The camera head of a mobile robot stands on a short spool: a neck 140 mm in diameter between two flanges, all 6061-T6. The lower flange is 170 mm across and 4 mm thick, the upper one 190 mm and 5 mm. The clear height between them is 25 mm.

These flanges need stiffening outside the neck, at six places 60° apart, starting at 0°. That makes 720 pieces a year.

Four M5 screws go through the lower flange at 78.5 mm radius, at 20°, 160°, 200° and 340°. Four more go through the upper one at 88 mm radius, at 45° and every 90° on. All are put in from the side, between the flanges. The lower ones are tightened with a key from above, through holes in the upper flange, the upper ones with a spanner from the side.

For a hard landing reckon with 230 N along the neck's axis at the worst place. The spool is anodised when complete and stands in the rain.

Being of the same alloy as the spool, the gusset can be welded to neck and flanges and anodised with them. So it is 6061-T6, laser-cut from 3 mm plate.

It is a small trapezium, 24.8 mm high, which leaves 0.2 mm to slide it in between the flanges. At the top it reaches 16 mm out, since the upper flange overhangs the neck by 25 mm and carries the head. At the foot 8 mm is enough on a 15 mm overhang, and the slanted edge leaves more room for the screws and their tools.

The foot is the narrowest place. Less its rounded corner it has about 7 x 3 mm, and 230 N gives 11 MPa there, low even for metal softened by welding.

The two corners at the neck have a 1 mm radius, so that they don't foul the corners of the spool.

CAD program (CadQuery, mm):

```python
"""Mount gusset. Stands on the mount's neck between its flanges; x is outward."""

import cadquery as cq

SHELL_TOP = 546
PEDESTAL_Z = 580
MOUNT_FLANGES = (4, 5)
GUSSET_T = 3

h = PEDESTAL_Z - SHELL_TOP - sum(MOUNT_FLANGES) - 0.2
gusset = (
    cq.Workplane("XY")
    .polyline([(0, 0), (8, 0), (16, h), (0, h)])
    .close()
    .extrude(GUSSET_T / 2, both=True)
    .edges("|Z and <X")
    .fillet(1)
)

result = gusset
```
